A rover's suspension beam rocks on a 30 mm shaft in two 6906 bearings (47 mm outside, 9 mm wide), and this part keeps their inner rings apart. The bearings' outer faces are 66.6 mm apart. Between them the housing is bored 43 mm, and its shoulders locate the outer rings. The shaft's own shoulder, which bears on one inner ring, is 34 mm across. The part turns with the shaft through 25° each way and must not touch the housing. On a 15° side slope up to 165 N may pass along the shaft. The bearings are sealed, and two of these parts are needed a year.

The length follows from the bearings: 66.6 less two widths of 9 gives 48.6 mm, the same as the distance between the housing's shoulders. The two faces must be square and true to that length, or the balls would be loaded sideways. Turning from tube gives both faces and the bore in little time.

The bore is 30.1 mm, so the ring slides over the shaft by hand. The outside is 34 mm, like the shaft's shoulder, so it presses on the inner rings alone, and it clears the housing by 4.5 mm all round. That leaves a wall just under 2 mm. At 165 N over 196 mm² the stress is below 1 MPa, so 6061-T6 is ample and saves weight against steel.

The part in build123d (millimetres):

```python
"""Pivot spacer."""

from functools import cache
from math import radians, tan
from build123d import *

BEARINGS = {"6812": (60, 78, 10), "6906": (30, 47, 9), "7005": (25, 47, 12), "6805": (25, 37, 7)}  # bore, outside, width
SLIP = 0.1  # play of a pilot, on its diameter
WHEELBASE = 800
TRACK = 700
SPLAY = 9
KNUCKLE_Y = TRACK / 2 - WHEELBASE / 2 * tan(radians(SPLAY))
SOCKET_D = 42
LEVER_T = 6
PIVOT_FLANGE_T = 7
LEVER_Z1 = round(KNUCKLE_Y - SOCKET_D / 2 - 1, 1)
LEVER_Z0 = LEVER_Z1 - LEVER_T
PIVOT_HOUSING_Z0 = 184
PIVOT_HOUSING_Z1 = LEVER_Z0 - PIVOT_FLANGE_T - 1
PIVOT_SHOULDER = 34


def turned(*corners, mode=Mode.ADD):
    """Revolves an outline of (diameter, z) or (diameter, z, chamfer) about Z."""
    points, outline = [Vector(c[0] / 2, c[1]) for c in corners], []
    for k, (corner, p) in enumerate(zip(corners, points)):
        neighbours = points[k - 1], points[(k + 1) % len(points)]
        outline += [p + (q - p).normalized() * corner[2] for q in neighbours] if len(corner) > 2 else [p]
    with BuildSketch(Plane.XZ) as half:
        Polygon(*outline, align=None)
    revolve(half.sketch, Axis.Z, mode=mode)


def ring(outside, bore, z0, z1, mode=Mode.ADD):
    turned((bore, z0), (outside, z0), (outside, z1), (bore, z1), mode=mode)


@cache
def make_inner_spacer(name, outside, span):
    """Lies between the inner rings of a pair of bearings whose outer faces are that far apart."""
    bore, _, width = BEARINGS[name]
    with BuildPart() as spacer:
        ring(outside, bore + SLIP, width, span - width)
    return spacer.part


result = make_inner_spacer('6906', PIVOT_SHOULDER, PIVOT_HOUSING_Z1 - PIVOT_HOUSING_Z0)
```
